Design the foot of a floor-mounted robot arm; 1,000 a year. Datum: the vertical first axis at the bed, x forward, z up.

- Bed: M16 bolts at x 135 and -152, y ±125; 10 mm dowels at x -190, y ±125. The foot stays within 420 x 330 mm. Bolts must go in with the robot standing.
- First-axis drive: a 314 mm ring sits at z 291, with six M8 screws on a 292 circle and an 8 mm dowel at x 126.4, y -73. The drive's 222 mm flange is centred below it. Moving parts hang to z 214 and sweep a radius of 106.
- Stop holder on the right: axis at x 0, z 200, seat at y -135, body 110, flange 136, eight M6 on a 121 circle.
- Connector plate facing rearward at x -165, centre z 140, 184 x 136 mm, M5 at 170 x 122.
- Floor plate, 222 mm, under z 35, four M5 on a 206 circle.

Loads: 1,800 N m tilting, 1,000 N m about the axis, 31 kN on the stop in a crash. Coolant splash.

The base is a closed box with openings on four sides, so it is sand-cast in A356 round one core. Walls are 6 mm, drafted 1°, with 3 mm of stock on the main machined faces.

The column is round in front, 122 mm in radius, which clears the sweeping drive. It widens to the rear for the connector plate and so stands over the rear bolts. A pocket on each side, open up to z 170, lets those bolts in; their seats are milled from the side at z 39. The front bolts sit in 34 mm spot faces at z 34.

The plinth is hollow, and its sides are raised 10 mm between front and rear, so only the bolted ends and their rims meet the bed. The rear shelf reaches to x -252 and roofs the plugs against drips and knocks. On the bed the foot covers only 373 x 290 mm, but the shelf counts in its length: one that reached to x -290 would make it 453 mm, 33 mm over the limit. With the shorter shelf the foot is 415 mm long, which leaves 5 mm for the casting's tolerance, since both ends stay as cast, and the shelf still roofs 83 mm behind the connector plate. A thick round pad carries the stop holder in a 110 mm bore, which takes the crash load's side thrust, so the eight screws only resist its tilting and twisting. Two corner regions beside the ring are cored out to avoid heavy metal.

The model, in build123d:

```python
"""Base."""

from functools import cache
from math import acos, atan2, ceil, cos, degrees, hypot, radians, sin, tan
from typing import NamedTuple
from build123d import *

BED_T = 18  # the anchor bolts stand out this far under the base
DRAFT = 1
STOCK = 3
LEAD_IN = 0.5
PITCH = {3: 0.5, 4: 0.7, 5: 0.8, 6: 1, 8: 1.25, 10: 1.5}
TAP_DRILL = {3: 2.5, 4: 3.3, 5: 4.2, 6: 5, 8: 6.8, 10: 8.5}
DRILL_POINT = 140
X, Y, Z = Vector(1, 0, 0), Vector(0, 1, 0), Vector(0, 0, 1)


def facing(way, x=0, y=0, z=0, first=None):
    """A place at x, y, z whose own z points along way."""
    return Location(Plane((x, y, z), x_dir=first or (Y if abs(way.X) > 0.9 else X), z_dir=way))


def circle_of(at, diameter, count, start=0, step=None):
    return [at * Rot(0, 0, start + k * (step or 360 / count)) * Pos(diameter / 2, 0, 0) for k in range(count)]


def corners_of(at, length, width):
    return [at * Pos(i * length / 2, j * width / 2, 0) for i in (-1, 1) for j in (-1, 1)]


def polar(radius, angle):
    return radius * cos(radians(angle)), radius * sin(radians(angle))


class Screws(NamedTuple):
    """A set of socket cap screws. grip: from the head to the first thread. places: the heads, in the frame of link."""

    name: str
    d: int
    length: int
    grip: float
    link: Location
    places: list


class Reducer(NamedTuple):
    """A two-stage cycloidal reducer with its main bearings and its own shaft seal."""

    ratio: float
    flange: int
    body: int
    carrier: int
    bolt_circle: int
    screw: int
    grams: int
    screws: int = 8
    rating: str = ""


ORIGIN = Location()
ROBOT = Pos(0, 0, BED_T) * Rot(0, 0, 180)
J1_REDUCER = Reducer(36.6, 222, 194, 176, 208, 8, 13500)
PLINTH_FRONT, PLINTH_REAR, PLINTH_H = 163, -210, 47
PLINTH_HALF = 145
NOTCH_FRONT, NOTCH_REAR, NOTCH_H = 77, -128, 10
COLUMN_R, COLUMN_HALF, COLUMN_FLARE = 122, 141, -120
BASE_H, SHELF_REAR, SHELF_EDGE, SHELF_ROOT = 305, -252, 287, 230  # from shelf to plinth's front the foot may be 420 long
RIM_R, RIM_UNDER, RIM_ROOT = 158, 277, 266
POCKET_FRONT, POCKET_REAR, POCKET_TOP, POCKET_Y, RELIEF_Y = -119, -187, 170, 105, 126
BASE_WALL, DECK_Z, DECK_HOLE_R = 6, 35, 95
ANCHORS = [(x, y) for x in (135, -152) for y in (-125, 125)]  # for M16 anchors
ANCHOR_D = 18
ANCHOR_SINK_D = 34
ANCHOR_SINK_Z = 34
REAR_SEAT, REAR_SEAT_Y, REAR_SEAT_Z = (52, 24), 108, 39  # milled from the side, under each pocket's roof
REAR_SEATS = [facing(Y * (y / abs(y)), x, REAR_SEAT_Y * y / abs(y), REAR_SEAT_Z + REAR_SEAT[1] / 2) for x, y in ANCHORS[2:]]
BED_PINS, BED_PIN = [facing(-Z, -190, y) for _, y in ANCHORS[2:]], (10, 15)  # reamed for two dowels in the bed
PANEL_X, PANEL_Z, PANEL_W, PANEL_H, PANEL_RIM, PLATE_T = -165, 140, 184, 136, 14, 4
PANEL_WINDOW, PANEL_WALL, FLOOR_PLATE_D = (156, 120), 14, 222
RING_Z = 291
RING_FLANGE_T = 14
RING_BOLT_CIRCLE = 292
RING_DOWEL = Pos(*polar(RING_BOLT_CIRCLE / 2, -30), RING_Z)
STOP_R, STOP_Z, STOP_PAD_Y, STOP_PAD_T, STOP_PAD_R = 96, 200, -135, 23, 71
STOP_WINDOW_D = 110
STOP_FLANGE_D = 136
STOP_FLANGE_T = 12
STOP_CIRCLE = 121
STOP_NOSE = 57
STOP_AT = facing(-Y, 0, STOP_PAD_Y, STOP_Z)
PANEL_AT = facing(-X, PANEL_X, 0, PANEL_Z, first=-Y)
FLOOR_PLATE_AT = Pos(0, 0, DECK_Z - PLATE_T)
FLOOR_SCREWS = Screws(
    "Floor plate screw", 5, 12, PLATE_T, ROBOT, circle_of(FLOOR_PLATE_AT * Rot(180, 0, 0), FLOOR_PLATE_D - 16, 4, 45),
)
PANEL_SCREWS = Screws(
    "Connector plate screw", 5, 12, PLATE_T, ROBOT,
    corners_of(PANEL_AT * Pos(0, 0, PLATE_T), PANEL_W - PANEL_RIM, PANEL_H - PANEL_RIM),
)
RING_SCREWS = Screws("J1 ring screw", 8, 20, 5.5, ROBOT, circle_of(Pos(0, 0, RING_Z + 5.5), RING_BOLT_CIRCLE, 6))
STOP_HOLDER_SCREWS = Screws(
    "Stop holder screw", 6, 25, STOP_FLANGE_T, ROBOT, circle_of(STOP_AT * Pos(0, 0, STOP_FLANGE_T), STOP_CIRCLE, 8, 22.5),
)


def outline(points, radius=0):
    """A face through (u, v) or (u, v, corner radius)."""
    with BuildSketch() as sketch:
        Polygon(*[p[:2] for p in points], align=None)
        for p in points:
            if r := p[2] if len(p) > 2 else radius:
                fillet(sketch.vertices().sort_by_distance((*p[:2], 0))[0], r)
    return sketch.face()


def rectangle(u0, u1, v0, v1, radius=0):
    return outline([(u0, v0), (u1, v0), (u1, v1), (u0, v1)], radius)


def disc(radius, u=0, v=0):
    return Face(Wire.make_circle(radius, Plane((u, v, 0))))


def side(y):
    """The plane at y in which (u, v) are x and z."""
    return Plane.XZ.offset(-y)


def drawn(face, way, draft=DRAFT, edge=0):
    """A face drawn along way with draft, its far edge rounded."""
    along, solid = Axis((0, 0, 0), way), Solid.extrude(face, way)
    solid = solid.draft(solid.faces().sort_by(along)[1:-1], Plane(face.center(), z_dir=way), draft)
    return solid.fillet(edge, solid.faces().sort_by(along)[-1].edges()) if edge else solid


def parted(face, left, right, parting=0, edge=0):
    """A side outline drawn both ways from the mould's parting, to y = left and y = right."""
    one, other = [drawn(side(parting) * face, Y * (end - parting), edge=edge) for end in (left, right)]
    return one.fuse(other)


def prism(face, z0, z1):
    return Solid.extrude(Pos(0, 0, z0) * face, Z * (z1 - z0))


def turned(profile):
    return Solid.revolve(Plane.XZ * outline(profile), 360, Axis.Z)


def rod(radius, z0, z1, bore=0):
    return turned([(bore, z0), (radius, z0), (radius, z1), (bore, z1)])


def slope(length):
    return length * tan(radians(DRAFT))


def cut_at(places, tool, frame=ORIGIN):
    """frame: where the piece lies among the places."""
    with Locations(*[frame.inverse() * p for p in places]):
        add(tool, mode=Mode.SUBTRACT)


def point_of(diameter):
    return diameter / 2 / tan(radians(DRILL_POINT / 2))


def thread_depth(screws):
    return ceil(screws.length - screws.grip + 1.5 * PITCH[screws.d])


def under_thread(d):
    """How much deeper than its thread a blind hole is drilled."""
    return ceil(4 * PITCH[d]) / 2


def tapped_holes(screws, frame=ORIGIN, through=0):
    """Blind, or through a wall of that thickness."""
    r, core, top = screws.d / 2, TAP_DRILL[screws.d] / 2, -screws.grip
    end = top - thread_depth(screws)
    floor = end - under_thread(screws.d)
    blind = [(0, floor - point_of(2 * core)), (core, floor), (core, end), (r, end), (r, top), (0, top)]
    cut_at(screws.places, rod(r, top - through, top) if through else turned(blind), frame)


def dowel_holes(places, diameter, depth, frame=ORIGIN):
    r = diameter / 2
    cut_at(places, turned([(0, -depth - 1 - point_of(diameter)), (r, -depth - 1), (r, 0), (0, 0)]), frame)


def seat(at, diameter, depth, over=0):
    """A bore with a lead-in, sunk from at; over: how far it is cleared above."""
    r = diameter / 2
    mouth = [(r + LEAD_IN, over), (0, over)] if over else [(0, 0)]
    cut_at([at], turned([(0, -depth), (r, -depth), (r, -LEAD_IN), (r + LEAD_IN, 0), *mouth]))


def skim(at, face, height=12):
    """A machined face: all that stands on it is cut away."""
    cut_at([at], prism(face, 0, height))


def column_plan(radius, half, flare, rear):
    """Round in front, widening to the rear."""
    angle = degrees(atan2(half, flare) - acos(radius / hypot(flare, half)))
    u, v = polar(radius, angle)
    with BuildSketch() as plan:
        with BuildLine():
            ThreePointArc((u, -v), (radius, 0), (u, v))
            Polyline((u, v), (flare, half), (rear, half), (rear, -half), (flare, -half), (u, -v))
        make_face()
    return plan.face()


@cache
def base_skin():
    under, top = -STOCK - slope(PLINTH_HALF), BASE_H + STOCK + slope(PLINTH_HALF)
    plinth = outline([
        (PLINTH_REAR, under), (NOTCH_REAR - 12, under), (NOTCH_REAR + 3, NOTCH_H), (NOTCH_FRONT - 9, NOTCH_H),
        (NOTCH_FRONT + 6, under), (PLINTH_FRONT, under), (PLINTH_FRONT, PLINTH_H, 6), (PLINTH_REAR, PLINTH_H),
    ])
    column = outline([
        (PLINTH_REAR, DECK_Z), (RIM_R, DECK_Z), (RIM_R, top), (SHELF_REAR, top), (SHELF_REAR, SHELF_EDGE, 6),
        (PLINTH_REAR, SHELF_ROOT),
    ])
    with BuildPart() as skin:
        add(parted(column, COLUMN_HALF, -COLUMN_HALF, edge=5))
        add(prism(column_plan(COLUMN_R, COLUMN_HALF + 1, COLUMN_FLARE - 6, SHELF_REAR - 1), 0, top + 1), mode=Mode.INTERSECT)
        for way in (1, -1):
            add(drawn(
                side(way * (RIM_R + 2)) * rectangle(POCKET_REAR - 2, POCKET_FRONT + 2, 20, POCKET_TOP + 2, 6),
                Y * way * (POCKET_Y - RIM_R - 2), 2, 3,
            ), mode=Mode.SUBTRACT)
            add(drawn(
                side(way * (RIM_R + 2)) * rectangle(POCKET_FRONT - 20, 40, 20, POCKET_TOP + 4), Y * way * (RELIEF_Y - RIM_R - 2), 8,
            ), mode=Mode.SUBTRACT)
        add(parted(plinth, PLINTH_HALF, -PLINTH_HALF, edge=3))
        revolve(Plane.XZ * outline([
            (0, RIM_ROOT - 3), (COLUMN_R - 6, RIM_ROOT - 2), (RIM_R, RIM_UNDER, 4), (RIM_R, RING_Z + STOCK), (0, RING_Z + STOCK),
        ]), Axis.Z)
        for head in RING_SCREWS.places[1:3]:  # bosses under the ring's screws
            x = head.position.X
            add(parted(rectangle(x - 13, x + 13, RIM_UNDER - 22, RIM_UNDER + 6, 8), 136, -136, edge=4))
        add(drawn(side(-STOP_R + 6) * disc(STOP_PAD_R + 1, 0, STOP_Z), Y * (STOP_PAD_Y - STOCK + STOP_R - 6), edge=2))
    return skin.part


@cache
def base_room():
    inner, panel_in = COLUMN_R - BASE_WALL, PANEL_X + PANEL_WALL
    shelf = [
        (panel_in, 222), (PLINTH_REAR + 12, 222), (PLINTH_REAR + 6, 238), (SHELF_REAR + 11, 289),
        (SHELF_REAR + 11, BASE_H - BASE_WALL), (-RIM_R - 9, BASE_H - BASE_WALL), (-RIM_R - 9, RIM_UNDER), (panel_in, RIM_UNDER),
    ]
    with BuildPart() as room:
        add(prism(column_plan(inner, RELIEF_Y - BASE_WALL, -30, POCKET_FRONT + 10), PLINTH_H - 2, RIM_UNDER))
        add(prism(column_plan(inner, COLUMN_HALF - BASE_WALL, COLUMN_FLARE, panel_in), POCKET_TOP + 10, RIM_UNDER))
        add(prism(rectangle(panel_in, 0, BASE_WALL - POCKET_Y, POCKET_Y - BASE_WALL), PLINTH_H - 2, RIM_UNDER))
        extrude(side(0) * outline(shelf), COLUMN_HALF - BASE_WALL, both=True)
        # the corners over the pockets, and those of the shelf beside the ring, are cored to the wall's thickness
        for way in (1, -1):
            ys = sorted((way * (PANEL_W / 2 + 4 + BASE_WALL), way * (COLUMN_HALF - BASE_WALL)))
            add(prism(rectangle(PLINTH_REAR + 12, COLUMN_FLARE, *ys), POCKET_TOP + 10, SHELF_ROOT))
        corners = rectangle(PLINTH_REAR, COLUMN_FLARE, BASE_WALL - COLUMN_HALF, COLUMN_HALF - BASE_WALL)
        add(prism(corners.cut(disc(RIM_R + 9)).face(), RIM_UNDER - 1, BASE_H - BASE_WALL))
        # the reducer's opening and the ring's recess
        revolve(Plane.XZ * outline([
            (0, 20), (DECK_HOLE_R, 20), (DECK_HOLE_R, 60), (J1_REDUCER.flange / 2 - STOCK, 60),
            (J1_REDUCER.flange / 2 - STOCK, RING_Z + STOCK), (RIM_R, RING_Z + STOCK), (RIM_R, BASE_H + 25), (0, BASE_H + 30),
        ]), Axis.Z)
        cut_at(RING_SCREWS.places[2::2], turned([(0, -38), (10, -38, 4), (10, -RING_FLANGE_T), (0, -RING_FLANGE_T)]))
        # the J1 stop's pad and window
        cut_at([STOP_AT], rod(STOP_PAD_R, -STOP_PAD_T, 0))
        add(STOP_AT * turned([
            (0, -STOP_NOSE), (STOP_WINDOW_D / 2 - STOCK, -STOP_NOSE), (STOP_WINDOW_D / 2 - STOCK, STOCK),
            (STOP_WINDOW_D / 2 - STOCK - 1, 28), (0, 28),
        ]))
        # the plinth is hollow between its four feet
        add(parted(rectangle(NOTCH_REAR, NOTCH_FRONT + 34, -30, DECK_Z - 2), PLINTH_HALF - BASE_WALL, BASE_WALL - PLINTH_HALF))
        add(parted(rectangle(PLINTH_REAR + 10, PLINTH_FRONT - 10, -30, DECK_Z - 2), POCKET_Y - 3, 3 - POCKET_Y))
        add(parted(
            rectangle(PLINTH_REAR + 10, PANEL_X + 4, 0, PANEL_Z - PANEL_H / 2 - 14), POCKET_Y - BASE_WALL, BASE_WALL - POCKET_Y,
        ))
        # the connectors' recess and window
        add(parted(rectangle(
            PLINTH_REAR - 25, PANEL_X - 3, PANEL_Z - PANEL_H / 2 - 6, PANEL_Z + PANEL_H / 2 + 6,
        ), PANEL_W / 2 + 4, -PANEL_W / 2 - 4))
        add(PANEL_AT * prism(rectangle(-PANEL_W / 2 - 2, PANEL_W / 2 + 2, -PANEL_H / 2 - 2, PANEL_H / 2 + 2, 9), 0, 10))
        wide, high = PANEL_WINDOW
        add(PANEL_AT * prism(rectangle(-wide / 2, wide / 2, -high / 2, high / 2, 4), -20, 10))
    return room.part


def ring_land():
    return disc(RIM_R + 1)


def floor_land():
    return disc(FLOOR_PLATE_D / 2 + 1)


def rear_seat():
    return rectangle(-REAR_SEAT[0] / 2, REAR_SEAT[0] / 2, -REAR_SEAT[1] / 2, REAR_SEAT[1] / 2, 8.5)


def stop_land():
    return disc(STOP_FLANGE_D / 2 + 0.5)


with BuildPart() as base:
    add(base_skin())
    add(base_room(), mode=Mode.SUBTRACT)
    skim(facing(-Z), rectangle(-250, 200, -170, 170))
    skim(Pos(0, 0, BASE_H), rectangle(-320, 200, -170, 170))
    skim(Pos(0, 0, RING_Z), ring_land(), 20)
    seat(Pos(0, 0, RING_Z), J1_REDUCER.flange, RING_Z - RIM_UNDER + 1)
    skim(facing(-Z, z=DECK_Z), floor_land(), 8)
    cut_at([Pos(x, y, 0) for x, y in ANCHORS], rod(ANCHOR_D / 2, -1, PLINTH_H))
    cut_at([Pos(x, y, ANCHOR_SINK_Z) for x, y in ANCHORS[:2]], rod(ANCHOR_SINK_D / 2, 0, 15))
    for at in REAR_SEATS:
        skim(at, rear_seat(), PLINTH_HALF - REAR_SEAT_Y + 1)
    dowel_holes(BED_PINS, *BED_PIN)
    dowel_holes([RING_DOWEL], 8, 8)
    skim(STOP_AT, stop_land(), STOCK + 1)
    seat(STOP_AT, STOP_WINDOW_D, STOP_NOSE)
    tapped_holes(STOP_HOLDER_SCREWS)
    tapped_holes(RING_SCREWS._replace(places=RING_SCREWS.places[1:3] + RING_SCREWS.places[4:]))
    tapped_holes(RING_SCREWS._replace(places=RING_SCREWS.places[::3]), through=22)
    tapped_holes(FLOOR_SCREWS, through=11)
    tapped_holes(PANEL_SCREWS)

result = base.part
```
